- Trim for the left of a robot's body, where an upright column meets a sloping deck. It hides the joint between the column's shell and its base ring.
- Datum: the deck's surface, which slopes 14°; x from the centre plane, y rearward along the deck, mm.
- The column on the deck: 335 wide, from y −98 to 222, nearly square in front and rounder behind.
- Joint to hide: 6 above the deck, from the front trim round to at least y 170.
- Front trim: 2 thick, its edge at x 55.
- No load but wiping and the odd knock from a chair.
- 60 a year.

The band is a thin skin on a curved body, so I vacuum form it in ABS and trim it square. It is 2 mm thick, flush with the front trim.

Its inside follows the column with 0.15 mm for glue. It starts at x 55.4, which leaves an even 0.4 mm line beside the trim, and ends at y 178. The lower edge stays 0.3 above the deck, so the band seats on the column and not on the deck.

Its upper edge is 88 mm above the deck. The joint is only 6 above it, so nearly all of the band is glued to the column's shell above it, and it reads as a stripe.

It wraps only one side of the column. All of its faces therefore turn outward to the left, and the hot sheet comes off its tool sideways without an undercut.

The part in build123d (millimetres):

```python
"""Waist band left."""

import functools
import math
from build123d import *

THIN = 2  # band and front trim
TORSO_BOND = 0.15
DRAFT = 2.5  # of the sculpted halves at their seam
SLOPE = 14
DECK_HEIGHT = 331  # at y = 0
TORSO = [(-95, 280, 215, 357, 167, 3.1, 2.2, 0), (-98, 420, 217, 480, 170, 3.1, 2.2, 0), (-106, 620, 222, 650, 176, 3.1, 2.2, 0), (-115, 800, 230, 810, 184, 3, 2.3, 0),
         (-121, 900, 236, 915, 191, 2.8, 2.3, 0), (-121, 965, 233, 990, 194, 2.6, 2.4, 0), (-115, 1012, 217, 1046, 191, 2.4, 2.4, 0), (-105, 1046, 188, 1083, 170, 2.3, 2.4, 0),
         (-88, 1070, 148, 1109, 135, 2.2, 2.3, 0), (-62, 1087, 110, 1124, 100, 2.2, 2.2, 0), (-22, 1105, 68, 1126, 52, 2, 2, 0), (13, 1116, 33, 1121, 12, 2, 2, 0)]
CHIN_HALF, CHIN_BLEND = 32, 34
STRAP_HALF = 55
BAND_HEIGHT = 88
BAND_END = 178
DECK = Plane(Location((0, 0, DECK_HEIGHT), (SLOPE, 0, 0)))


def ring_point(row, turn):
    """A point on the +x half of a ring; turn runs from 0 in front to pi behind."""
    fy, fz, ry, rz, half, front, rear, jut = row
    c, s = math.cos(turn), math.sin(turn)
    n = (front * (1 + c) + rear * (1 - c)) / 2
    r = (abs(c) ** n + abs(s) ** n) ** (-1 / n)
    x, reach = half * r * s, Vector(0, fy - ry, fz - rz) / 2
    lean = math.tan(math.radians(DRAFT)) * x / reach.length
    chin = min(max((CHIN_HALF + CHIN_BLEND - x) / CHIN_BLEND, 0), 1) * (c > 0)
    return Vector(x, (fy + ry) / 2 - jut * chin**2 * (3 - 2 * chin), (fz + rz) / 2) + reach * (r * c * (1 - lean))


def row_at(rows, place):
    """The ring at a place between rows (1.5 lies midway from the second to the third), on curves that never overshoot."""
    steps = [max(math.dist(a[:2], b[:2]), math.dist(a[2:4], b[2:4]), abs(a[4] - b[4])) for a, b in zip(rows, rows[1:])]
    rates = [[(v - u) / h for u, v in zip(a, b)] for a, b, h in zip(rows, rows[1:], steps)]
    slopes = [rates[0], *([2 * p * q / (p + q) if p * q > 0 else 0 for p, q in zip(a, b)] for a, b in zip(rates, rates[1:])), rates[-1]]
    k = min(max(int(place), 0), len(steps) - 1)
    t, h = place - k, steps[k]
    return [(1 + 2 * t) * (1 - t) ** 2 * a + t * (1 - t) ** 2 * h * p + t * t * (3 - 2 * t) * b + t * t * (t - 1) * h * q for a, b, p, q in zip(rows[k], rows[k + 1], slopes[k], slopes[k + 1])]


def rings(rows, inset):
    """The rings of a sculpted body, as points, moved inward square to its surface by inset."""
    places = []
    for k, (a, b) in enumerate(zip(rows, rows[1:])):
        count = min(max(round(max(math.dist(a[:2], b[:2]), math.dist(a[2:4], b[2:4])) / 16), 3), 6)
        places += [k + i / count for i in range(count)]
    count, step, out = 32 if rows[0][7] else 18, 1e-3, []
    for place in [*places, len(rows) - 1]:
        before, here, after = (row_at(rows, place + d) for d in (-step, 0, step))
        points = []
        for turn in (math.pi * (i + 0.5) / count for i in range(count)):
            outward = (ring_point(here, turn + step) - ring_point(here, turn - step)).cross(ring_point(after, turn) - ring_point(before, turn))
            points.append(ring_point(here, turn) - outward.normalized() * inset)
        if place in (0, len(rows) - 1):  # the end rings stay flat
            normal = Vector(0, here[3] - here[1], here[0] - here[2]).normalized()
            level = sum(p.dot(normal) for p in points) / count
            points = [p + normal * (level - p.dot(normal)) for p in points]
        whole = points + [Vector(-p.X, p.Y, p.Z) for p in reversed(points)]
        out.append(whole[count * 5 // 3:] + whole[:count * 5 // 3])
    return out


def skin(rows, inset=0, frame=Plane.XY):
    """The smooth solid through the rows, in the coordinates of frame."""
    sections = [[frame.to_local_coords(p) for p in ring] for ring in rings(rows, inset)]
    return Solid.make_loft([Wire([Edge.make_spline(ring, periodic=True, parameters=list(range(len(ring) + 1)))]) for ring in sections])


def span(x, y, z):
    """A block between two values on each axis."""
    return Solid.make_box(x[1] - x[0], y[1] - y[0], z[1] - z[0], Plane((x[0], y[0], z[0])))


@functools.cache
def torso(inset):
    return skin(TORSO, inset, DECK)


def overlay(x, y, z):
    """A formed skin that is bonded on the torso, trimmed square."""
    with BuildPart() as part:
        add(torso(-TORSO_BOND - THIN))
        add(span(x, y, z), mode=Mode.INTERSECT)
        add(torso(-TORSO_BOND), mode=Mode.SUBTRACT)
    return part.part


@functools.cache
def make_waist_band_left():
    """Covers the joint of torso and waist ring."""
    return overlay((STRAP_HALF + 0.4, 300), (-300, BAND_END), (0.3, BAND_HEIGHT))


result = make_waist_band_left()
```
